The armature core of a four-pole DC motor is a 180 mm stack of these sheets, 360 to a motor and 720,000 a year. They are pressed on a shaft of 32.03 mm and turn inside magnets with a 91.4 mm bore, at up to 2,000 rpm. Each pole sends 3.8 mWb through the core and spans 68 degrees. The winding needs 31 equal slots. Each must hold 24 wires, 1.42 mm over the enamel, fed in one by one from outside, with a 0.2 mm paper liner and a 1 mm wedge that closes the slot. The field reverses 133 times a second at full speed, and the closed motor has little cooling to spare, so core loss matters. The winding may reach about 150 °C.

Low loss and this many pieces lead to insulated electrical sheet, M400-50A, 0.5 thick, punched in a progressive die. At 90 mm across, the disc leaves a 0.7 air gap; the 32 bore grips the shaft by 0.03. The teeth are parallel, 2.4 wide, so they carry the same flux density along their length. About 5.9 of them face a pole, and 3.8 mWb over 5.9 x 2.4 x 180 mm² is 1.5 T. The slots start 23 mm from the axis, leaving 7 mm of ring, which at half a pole's flux also sees 1.5 T. Each slot has 89 mm² bare, against 48 for the wires counted as squares. Its 2.5 mm mouth passes a wire, and lips 1.5 mm thick hold the wedge in.

The model, in build123d:

```python
"""Lamination. Electrical sheet M400-50A, sold with its insulating coat (EN 10342 EC-5) within the 0.5"""

import math
from build123d import *

CORE_D = 90
CORE_BORE = 32
SHEET_T = 0.5
SLOTS, TOOTH_W, SLOT_ROOT, SLOT_TOP, SLOT_MOUTH = 31, 2.4, 23, 43.5, 2.5


def both_sides(side):
    """An outline that is symmetric about x, from its upper side."""
    return [(x, -y) for x, y in side] + side[::-1]


def slot_half_width(x, inset=0):
    """The teeth are parallel, so the slot widens outward."""
    half = math.pi / SLOTS
    return x * math.tan(half) - (TOOTH_W / 2 + inset) / math.cos(half)


def slot_outline():
    """One slot along +x, with its mouth."""
    return both_sides([(SLOT_ROOT, slot_half_width(SLOT_ROOT)), (SLOT_TOP, slot_half_width(SLOT_TOP)), (SLOT_TOP, SLOT_MOUTH / 2), (CORE_D / 2 + 0.6, SLOT_MOUTH / 2)])


outer = CORE_D
bore = CORE_BORE
thickness = SHEET_T

with BuildPart() as disc:
    with BuildSketch():
        Circle(outer / 2)
        Circle(bore / 2, mode=Mode.SUBTRACT)
        with PolarLocations(0, SLOTS):
            Polygon(*slot_outline(), align=None, mode=Mode.SUBTRACT)
    extrude(amount=thickness)

result = disc.part
```
